Inside a robot's turret, a level axle is driven at 1:1 by a PA6 mitre gear of 20 teeth, module 0.6, on an upright shaft. This part is the driven gear, and it must also keep the axle from sliding sideways. Measure along the axle from the point where the axes cross. The axle is 2.5 mm steel, knurled just inboard of a 4.4 mm collar that occupies +8.7 to +9.6. The carrier's walls stand at -9.7 and +9.7, and total end float should be about 0.3 mm. The upright shaft's head comes down to 3.0 mm above the axle's centreline. The gear is pressed on from the far end of the axle, by hand and without setting. Speed is 141 rpm in grease, torque up to 14 mN m and 80 for half a second in a jam. Make 200,000 a year.

The axle already has a collar near one wall, so the gear can do the rest of the locating. Its hub is pressed against the collar at +8.7, which puts the teeth in mesh. From the toe of the teeth a tubular spacer runs across to -9.5. Collar and spacer then fill the space between the walls with 0.3 mm to spare, and no separate sleeve or clip is needed.

The spacer has to pass under the upright shaft's head. It is about 5.0 mm across there, so 0.5 mm remains.

Only 6.5 mm of the bore grips, at 2.45. The rest is opened to 2.9 at the spacer's end, narrowing to about 2.7, so less of the bore drags along the axle during pressing, and a long thin core pin gets its draft. Acetal suits both the mesh with PA6 and the rubbing end of the spacer. A plain mould parts at the back of the teeth.

The part in build123d (millimetres):

```python
"""Axle bevel."""

import functools
import math
from build123d import *

DRAFT, CORE_DRAFT = 1, 0.6
LEAD = 0.3  # lead-in of bores and spigots
GRIP = 0.05
HEAD_T = 0.9
SHAFT_D = 2.5
CARRIER_W = 23
CARRIER_SIDE = 1.8
BEVEL_MODULE, BEVEL_TEETH, BEVEL_TOE, BEVEL_BACK, HUB_D = 0.6, 20, 3.9, 7.2, 6
BACKLASH = 0.12
CUT, KEEP = Mode.SUBTRACT, Mode.INTERSECT


def polar(r, angle, about=(0, 0)):
    return (about[0] + r * math.cos(math.radians(angle)), about[1] + r * math.sin(math.radians(angle)))


def lean(height, draft=DRAFT):
    return abs(height) * math.tan(math.radians(draft))


def figure(points, rounds=None):
    """A closed outline; rounds gives the radius at some of its corners."""
    if sum(a[0] * b[1] - a[1] * b[0] for a, b in zip(points, [*points[1:], points[0]])) < 0:
        corners = points[::-1]
    else:
        corners = points
    with BuildSketch() as s:
        Polygon(*corners, align=None)
        for radius in set((rounds or {}).values()):
            spots = [points[k] for k, r in rounds.items() if r == radius]
            fillet([v for v in s.vertices() if any(math.dist((v.X, v.Y), spot) < 1e-4 for spot in spots)], radius)
    return s.sketch


def flank(teeth, module):
    """Root, foot, flank and tip of half an involute tooth, as (radius, degrees from its middle)."""
    pitch, pressure = module * teeth / 2, math.radians(20)
    base, tip, root = pitch * math.cos(pressure), pitch + module, pitch - 1.25 * module
    involute = lambda a: math.tan(a) - a
    half = (module * math.pi - BACKLASH) / 2 / (2 * pitch) + involute(pressure)
    spot = lambda r: (r, math.degrees(half - involute(math.acos(min(1, base / r)))))
    foot = root + 0.22 * module
    return [(root, 180 / teeth), spot(foot), spot((foot + tip) / 2), spot(tip)]


def toothed(teeth, half):
    root, foot, middle, tip = half
    edges = []
    for k in range(teeth):
        at = lambda spot, side, n=k: polar(spot[0], n * 360 / teeth + side * spot[1])
        edges += [Edge.make_three_point_arc(at(foot, -1), at(middle, -1), at(tip, -1)), Edge.make_line(at(tip, -1), at(tip, 1)),
                  Edge.make_three_point_arc(at(tip, 1), at(middle, 1), at(foot, 1)), Edge.make_three_point_arc(at(foot, 1), at(root, 1), at(foot, -1, k + 1))]
    return Face(Wire(edges))


def bevel_outline(height):
    """The section of a mitre gear, at a height above its apex."""
    c, pitch = math.cos(math.radians(45)), BEVEL_MODULE * BEVEL_TEETH / 2
    over = lambda r: (r - pitch / c) * c
    return toothed(BEVEL_TEETH, [(height * (pitch + over(r)) / (pitch - over(r)), a / c) for r, a in flank(BEVEL_TEETH / c, BEVEL_MODULE)])


def turned(points, rounds=None, mode=Mode.ADD):
    """Revolves a (radius, height) profile about z."""
    add(revolve(Plane.XZ * figure(points, rounds), Axis.Z, mode=Mode.PRIVATE), mode=mode)


def post(d, z0, z1, draft=CORE_DRAFT, lead=0, mode=Mode.ADD):
    """A round boss that is d across at its free end, z1."""
    way = math.copysign(lead, z1 - z0)
    end = [(d / 2 + lean(lead, draft), z1 - way), (d / 2 - lead, z1)] if lead else [(d / 2, z1)]
    turned([(0, z0), (d / 2 + lean(z1 - z0, draft), z0), *end, (0, z1)], mode=mode)


def bore(d, z0, z1, lead=LEAD, draft=0):
    """A pin hole with a lead-in at its mouth, z0; with draft it narrows from there."""
    way = math.copysign(lead, z1 - z0)
    turned([(0, z0), (d / 2 + lead, z0), (d / 2, z0 + way), (d / 2 - lean(z1 - z0 - way, draft), z1), (0, z1)], mode=CUT)


AXLE_ROOM = CARRIER_W / 2 - CARRIER_SIDE
AXLE_COLLAR_X = AXLE_ROOM - 0.1 - HEAD_T


def mitre_gear(hub_end):
    """Teeth and hub; the apex is the origin."""
    tip = BEVEL_MODULE * (BEVEL_TEETH / 2 + math.cos(math.radians(45)))
    with BuildPart() as p:
        loft([Plane.XY.offset(z) * bevel_outline(z) for z in (BEVEL_TOE, BEVEL_BACK)], ruled=True)
        Cylinder(tip, 3 * BEVEL_BACK, mode=KEEP)
        post(HUB_D - 0.2, BEVEL_BACK, hub_end, lead=LEAD)
    return p.part


@functools.cache
def make_axle_bevel():
    end, seat = 0.2 - AXLE_ROOM, BEVEL_TOE - 2
    with BuildPart() as p:
        add(mitre_gear(AXLE_COLLAR_X))
        # It seats on the axle's collar; collar and spacer fill the carrier from wall to wall, which sets the mesh and 0.3 of end float
        post(SHAFT_D + 2.3, BEVEL_TOE, end)
        bore(SHAFT_D - GRIP, AXLE_COLLAR_X, seat)
        bore(SHAFT_D + 0.4, end, seat, 0.1, CORE_DRAFT)
    return p.part


result = make_axle_bevel()
```
